Twelve of these carry 630 A from a 35 mm pin to a breaker arm, in six touching pairs. Heights are from the contact's breaker-side end, radii from its axis.

- **Pin:** enters from the top, tip radius 3 mm, up to 2 mm off centre. Touch it at height 50.5; free bore there 33.7 mm.
- **Arm:** 28 mm groove, 9 mm long, below a 32 mm bead whose square underside is at height 13 to 15; 35 mm arm below. Free bore 25.7 mm. The part must pass the bead once, then hold behind it.
- **Rings:** 1.9 mm thick, from heights 2.4 and 40.3, inner radius 20. Rest on both at radius 25.2; the upper one locates the part lengthwise. Their slots take a pair in 5.7 mm.
- **Springs:** 6 mm coils at heights 7.7, 16, 45.7 and 54, their inner sides at radius 31.4 (lower two) and 31.5. The top one slackens while the bead passes.

Fault current per part: 1,667 A for 4 s. Keep within height 65 and radius 36. Yearly need: 360,000.

All the interfaces lie in one plane, so a flat profile can carry them all. I stamp it from 2.66 mm ETP copper strip and silver plate it. Two plates make 5.32 mm and slide freely in 5.7 mm. The inner edge is shaved during blanking, so one stroke cuts both noses and both ring seats.

The waist, from radius 23 to 32.7, carries 52.5 A at 2.0 A/mm². The fault warms it by about 130 K from 105 °C.

The front nose has a 5 mm radius, a 15° land that lifts it gently and a 50° ramp that gathers an off-centre pin. The rear nose flares below to centre the bead and has a square flank above that catches behind it.

The notch widens from 2.6 mm at its narrowest to its floor, so the ring stays on nearly flat copper as it floats. Rounded seats hold the springs. The top seat's upper lip stands 1.8 mm above its floor and keeps the slack spring on. Edges are tumbled to 0.4 mm.

The part in CadQuery (millimetres):

```python
"""Finger plate."""

import cadquery as cq
from math import cos, degrees, radians, sin, tan

LENGTH = 59
BUNDLES = 6
BUNDLE_ANGLE = 360 / BUNDLES
FRONT_BORE = 33.7
REAR_BORE = 25.7
RING_T = 1.9
ROOT_R = 25.2  # the slot roots, on which the plates rest
POST_LENGTH = 36
REAR_RING_Z = 2.4
FRONT_RING_Z = REAR_RING_Z + RING_T + POST_LENGTH
PLATE_T = 2.66
WAIST_R, BACK_R = 23, 32.7
EDGE_R = 0.4  # tumbled round, so that pin and arm bear on a smooth shoulder
NOSE_Z, NOSE_R = 50.5, 5
LAND, LAND_Z = 15, 55  # the shallow slope on which the pin lifts the nose, in degrees from the axis, and its top
RAMP, UNDERCUT, RAMP_BLEND = 50, 60, 4  # the front nose's flanks, in degrees from the axis
REAR_NOSE_Z, CATCH_Z = 11.5, 13  # its crest, and the square flank that catches behind the arm's bead
LEAD_IN_R, FLARE, STEP_Z = 6, 60, 5.2
NOTCH_MOUTH, NOTCH_FLOOR, NOTCH_R = 2, 4, 0.55
NOTCH_Z = FRONT_RING_Z + RING_T / 2
SEAT_R, SEAT_FLANK = 3.1, 35  # the spring seats
LIP_R = 33.3  # keeps the top spring on while the mouth closes in, as the heels spread over the bead
CORNER_R, END_R = 1.4, 0.8
WIRE_D, PITCH = 1.3, 1.31  # the coils press on each other inside the ring and fan open only outside
FRONT_BITE, REAR_BITE = 0.9, 0.8  # how much farther out the seats hold each spring than it lies when free
WRAP_COILS, SPAN_COILS = 15, 9.5  # fanned over a bundle, and straight to the next: 9 and 10 in turn
FAN = BUNDLE_ANGLE / WRAP_COILS
LAY_R = PITCH * (SPAN_COILS + 0.5 / sin(radians(FAN / 2)))  # of the wire where it crosses a bundle
LAY_ASIDE = PITCH * (SPAN_COILS % 1) / tan(radians(BUNDLE_ANGLE))  # centres the ring of unequal spans
SPRING_PLACES = [(54, 240, 180), (45.7, 0, 0), (16, 300 - degrees(LAY_ASIDE / LAY_R), 0), (7.7, 180, 0)]


def nose_tip(bore, height, radius, upper, lower):
    """Where a rounded nose's flanks meet; upper and lower are their angles from the axis."""
    reach, lean = radius / cos(radians(upper + lower) / 2), radians(lower - upper) / 2
    return bore / 2 + radius - reach * cos(lean), height - reach * sin(lean)


def spring_seat(z, bite, lip=BACK_R):
    """A seat's lower lip, floor and upper lip."""
    vee = LAY_R - WIRE_D / 2 + bite + SEAT_R - SEAT_R / cos(radians(SEAT_FLANK))
    slope = tan(radians(SEAT_FLANK))
    return [(BACK_R, z - (BACK_R - vee) / slope, CORNER_R), (vee, z, SEAT_R), (lip, z + (lip - vee) / slope, CORNER_R)]


def finger_outline():
    """The plate's corners as (radius, height, rounding), from the heel up the back and down the inner edge."""
    top, second, third, bottom = [z for z, _, _ in SPRING_PLACES]
    seats = [*spring_seat(bottom, REAR_BITE), *spring_seat(third, REAR_BITE),
             *spring_seat(second, FRONT_BITE), *spring_seat(top, FRONT_BITE, LIP_R)]
    tip_r, tip_z = nose_tip(FRONT_BORE, NOSE_Z, NOSE_R, LAND, UNDERCUT)
    land_r = tip_r + (LAND_Z - tip_z) * tan(radians(LAND))
    front_nose = [(land_r + (LENGTH - LAND_Z) * tan(radians(RAMP)), LENGTH, RAMP_BLEND), (land_r, LAND_Z, RAMP_BLEND),
                  (tip_r, tip_z, NOSE_R), (WAIST_R, tip_z - (WAIST_R - tip_r) / tan(radians(UNDERCUT)), CORNER_R)]
    notch = [(r, NOTCH_Z + width / 2, NOTCH_R) for r, width in
             [(WAIST_R, NOTCH_MOUTH), (ROOT_R, NOTCH_FLOOR), (ROOT_R, -NOTCH_FLOOR), (WAIST_R, -NOTCH_MOUTH)]]
    tip_r, tip_z = nose_tip(REAR_BORE, REAR_NOSE_Z, LEAD_IN_R, 0, FLARE)
    rear_nose = [(WAIST_R, CATCH_Z, CORNER_R), (tip_r, CATCH_Z, CORNER_R), (tip_r, tip_z, LEAD_IN_R),
                 (tip_r + (tip_z - STEP_Z) * tan(radians(FLARE)), STEP_Z, RAMP_BLEND), (ROOT_R, STEP_Z, NOTCH_R)]
    heel = [(ROOT_R, 0, END_R), (BACK_R, 0, END_R)]
    return heel + seats + [(LIP_R, LENGTH, END_R)] + front_nose + notch + rear_nose


corners = finger_outline()
points = [(r, z) for r, z, _ in corners]
profile = cq.Sketch().polygon(points + points[:1])
for r, z, rounding in corners:
    profile = profile.reset().vertices(cq.selectors.NearestToPointSelector((r, z, 0))).fillet(rounding)
profile = profile.reset()

plate = (
    cq.Workplane("XZ", origin=(0, PLATE_T / 2, 0))
    .placeSketch(profile)
    .extrude(PLATE_T)
    .faces("|Y")
    .edges()
    .fillet(EDGE_R)
)

result = plate
```
